A 35 kg walking robot needs a tread under the front of each foot. Measure from the point under the ankle: x sideways, y back.

The tread must:
- lie on the foot plate's flat underside, which is 66 mm wide and ends in a round toe at y = -117;
- stop ahead of y = -30, since the arch stays off the floor and the heel has a pad of its own;
- keep four screw heads, 5.5 mm wide and 2.3 mm high, off the floor. They sit at (±14, -86) and (±20, -48), and must stay reachable;
- grip smooth indoor floors and soften landings of about 1,030 N;
- be cheap to renew, because it wears.

Left and right feet have the same plate. 6,000 a year.

Grip and soft landings point to natural rubber, and a flat underside means plain sheet will do. It is cut on a steel-rule die, which costs little and needs no mould. Glue holds it to the plate: a worn tread is peeled off, the plate is cleaned, and a new one is glued on.

The sheet is 5 mm thick. That leaves 2.7 mm of wear before the 2.3 mm screw heads reach the floor. Each head has a 7 mm hole, wide enough for the driver to reach it with the tread in place.

The outline stays half a millimetre or more inside the plate, so the edge isn't peeled off in use, and ends at y = -32. Its area is about 4,500 mm², so a landing presses it with 1,030 / 4,500 = 0.23 MPa, which is mild for rubber. It is symmetrical about the foot's middle, so one piece fits left and right.

The part in FreeCAD (millimetres):

```python
"""Sole."""

import math
import FreeCAD as App
import Part
from FreeCAD import Vector


def belt(circles):
    """The outline that runs anticlockwise round circles (u, v, r)."""
    normals = []
    for (u, v, r), (p, q, s) in zip(circles, circles[1:] + circles[:1]):
        normals.append(math.atan2(q - v, p - u) - math.acos((r - s) / math.hypot(p - u, q - v)))

    def on(c, a):
        return Vector(c[0] + c[2] * math.cos(a), c[1] + c[2] * math.sin(a), 0)

    edges = []
    for k, c in enumerate(circles):
        a, b = normals[k - 1], normals[k]
        sweep = (b - a) % math.tau
        edges.append(Part.Arc(on(c, a), on(c, a + sweep / 2), on(c, b)).toShape())
        edges.append(Part.LineSegment(on(c, b), on(circles[(k + 1) % len(circles)], b)).toShape())
    return Part.Wire(edges)


SOLE_T = 5
SOLE_PAD = [(2, -91.5, 25), (26.6, -64, 4), (28.3, -36, 4), (-28.3, -36, 4), (-26.6, -64, 4), (-2, -91.5, 25)]
SHOE_POSTS = [(x * k, y) for x, y in ((14, -86), (20, -48)) for k in (1, -1)]
SOLE_HOLE = 7

sole = Part.Face(belt(SOLE_PAD)).extrude(Vector(0, 0, SOLE_T))
for u, v in SHOE_POSTS:
    sole = sole.cut(Part.makeCylinder(SOLE_HOLE / 2, SOLE_T + 2, Vector(u, v, -1)))

result = sole
Part.show(result)
```
